Please design a lip that wipes grinding dust and old grease off a guide rail ahead of its guide block.

Heights are from the rail's seat, widths from its middle. The rail is 28 mm wide and 26 mm high, with a 22 mm waist where the balls run. A shoulder 4 mm high lies along one side. The lip is fixed to the inner face of a steel end plate, which has a notch 44 mm wide and 40 mm high over the rail. The moving plate above starts at 42 mm. Between the end plate and the guide block there are as little as 4 mm.

An M6 grease nipple's stem passes through on the centre line, 35 mm up. The rail is greased, and the lip travels along it at 1 m/s, two shifts a day. We use 160 a year, and they get replaced as they wear.

Grease rules out natural rubber, so the lip is nitrile sheet. It is 3 mm thick, which leaves at least 1 mm before the guide block.

The cut-out follows the whole rail section, waist included, but 0.2 mm smaller all round. The rubber therefore presses on the top and on the ball tracks, where dust would do the damage. The cut-out is open below, and the lip slides on from the rail's end.

Outside it is 60 mm wide, 8 mm more than the notch on each side, and that land takes the glue. It reaches from 6 mm, clear of the 4 mm shoulder, to 41.5 mm, just under the moving plate. A 6 mm hole fits the nipple's stem closely and leaves about 6 mm of rubber above the rail.

Self-adhesive sheet, cut by laser, needs neither mould nor screws, so a worn lip can be peeled off and replaced.

The model, in CadQuery:

```python
"""Saddle wiper."""

import cadquery as cq

WIDTH, HEIGHT, BLOCK_HEIGHT, GAP = 28, 26, 42, 6  # ISO 12090-1, size 30
DATUM_WIDTH = 5
NIPPLE_AT = 7
NOTCH_GAP, WIPER_THICK, WIPER_LAND, WIPER_SQUEEZE = 3, 3, 8, 0.2


def wiper():
    """Covers the end plate's notch and presses on the rail's top and raceways; y = 0 is the rail's seat"""
    rail_notch = WIDTH + 2 * (DATUM_WIDTH + NOTCH_GAP)
    rail = cq.Workplane("XY").polyline(rail_profile(-WIPER_SQUEEZE)).close().extrude(WIPER_THICK)
    return (
        cq.Workplane("XY", origin=(0, GAP, 0))
        .box(rail_notch + 2 * WIPER_LAND, BLOCK_HEIGHT - 0.5 - GAP, WIPER_THICK, centered=(True, False, False))
        .cut(rail)
        .faces(">Z")
        .workplane(origin=(0, BLOCK_HEIGHT - NIPPLE_AT, WIPER_THICK))
        .hole(2 * 3)
    )


def rail_profile(play=0):
    side, top = WIDTH / 2 + play, HEIGHT + play
    right = [(side, -play), (side, 5), (side - 3, 8), (side - 3, top - 10 - 2 * play), (side, top - 7 - 2 * play), (side, top - 2), (side - 2, top)]
    return right + [(-y, z) for y, z in reversed(right)]


result = wiper()
```
